A robot's base is closed from beneath by a thin steel plate, and this part keeps water out of that joint.

- The base offers a flat, milled ring from 212 to 246 mm diameter.
- The plate is 244 mm across and 3 mm thick. Twelve M4 screws hold it, evenly spaced on a 228 mm circle about the same centre.
- Between plate and base 0.8 mm remains when the screws are tight.
- The robot is hosed down daily and must reach IP67. Grease may touch the joint.
- The plate comes off for service, so the part must be cheap to replace.
- Needed: 400 a year.

The plate is only 3 mm thick and would bow between its screws over a hard seal. A flat, soft ring over the whole seat spreads the pressure, and the screws are 228 x π / 12 = 60 mm apart. I cut it from 1 mm NBR sheet, which stands grease and is squeezed by a fifth to the 0.8 mm gap.

The ring runs from 212 to 244 mm, flush with the plate's edge. Its twelve holes are 4.5 mm, which leaves 5.75 mm of rubber both inside and outside each screw, so water that creeps along a thread still meets a sealed band. Laser cutting needs no tool at 400 a year.

The model, in build123d:

```python
"""Floor gasket."""

import math
from build123d import *

class Sizes:
    """A named group of sizes."""

    def __init__(self, **sizes):
        self.__dict__.update(sizes)


EDGE = 0.5
GASKET = 1
CLEARANCE = {2.5: 2.9, 3: 3.4, 4: 4.5, 5: 5.5, 6: 6.6, 8: 9, 10: 11, 14: 15.5, 16: 18}
COUNTERBORE = {3: 7, 4: 8, 5: 10, 6: 11, 8: 14, 10: 17.5, 14: 23, 16: 32}
FLOOR_D = 244
FLOOR_BORE = 212
FLOOR_PCD = 228
FLOOR_SCREWS = 12


def polar(d, count, start=0):
    return [(d / 2 * math.cos(a), d / 2 * math.sin(a)) for a in (math.radians(start + 360 * k / count) for k in range(count))]


def above(z):
    return Plane.XY.offset(z)


def broken(corners, edge=EDGE):
    """A half section, (diameter, z) counter-clockwise, as (radius, z) with a chamfer on each square outside corner."""
    points, out = [Vector(d / 2, z) for d, z in corners], []
    for before, at, after in zip(points[-1:] + points, points, points[1:] + points[:1]):
        a, b = at - before, after - at
        if at.X > 0 and a.cross(b).Z > 0 and abs(a.dot(b)) < 1e-6:
            size = min(edge, 0.4 * a.length, 0.4 * b.length)
            out += [at - a.normalized() * size, at + b.normalized() * size]
        else:
            out.append(at)
    return [(p.X, p.Y) for p in out]


def section(corners, edge=EDGE):
    with BuildSketch(Plane.XZ) as half:
        Polygon(*(broken(corners, edge) if edge else [(d / 2, z) for d, z in corners]), align=None)
    return half.sketch


def ring(bore, d, z0, z1):
    return [(bore, z0), (d, z0), (d, z1), (bore, z1)]


def drilled(plane, spots, d, depth, through=True, sink=None, flat=False, reamed=False):
    """Like holes that enter from a plane; sink is a counterbore's (diameter, depth)."""
    return Sizes(plane=plane, spots=spots, d=d, depth=depth, through=through, sink=sink, flat=flat, reamed=reamed, pitch=None)


def passing(plane, spots, m, depth, sunk=0):
    holes = drilled(plane, spots, CLEARANCE[m], depth, sink=(COUNTERBORE[m], sunk) if sunk else None)
    holes.m = m
    return holes


def drill(*sets):
    """Cuts sets of holes in the part that is being built."""
    cutters = []
    for holes in sets:
        steps = [holes.sink, (holes.d, holes.depth + EDGE * holes.through), holes.pitch and not holes.through and (holes.core, holes.core_depth)]
        corners = [(0, 0)]
        for d, depth in filter(None, steps):
            corners += [(d, corners[-1][1]), (d, -depth)]
        with BuildPart(mode=Mode.PRIVATE) as hole:
            revolve(section([(0, corners[-1][1]), *corners[::-1]], 0), Axis.Z)
        cutters += [holes.plane.location * Pos(x, y) * hole.part for x, y in holes.spots]
    add(cutters, mode=Mode.SUBTRACT)


with BuildPart() as gasket:
    revolve(section(ring(FLOOR_BORE, FLOOR_D, 0, GASKET), 0), Axis.Z)
    drill(passing(above(GASKET), polar(FLOOR_PCD, FLOOR_SCREWS), 4, GASKET))

result = gasket.part
```
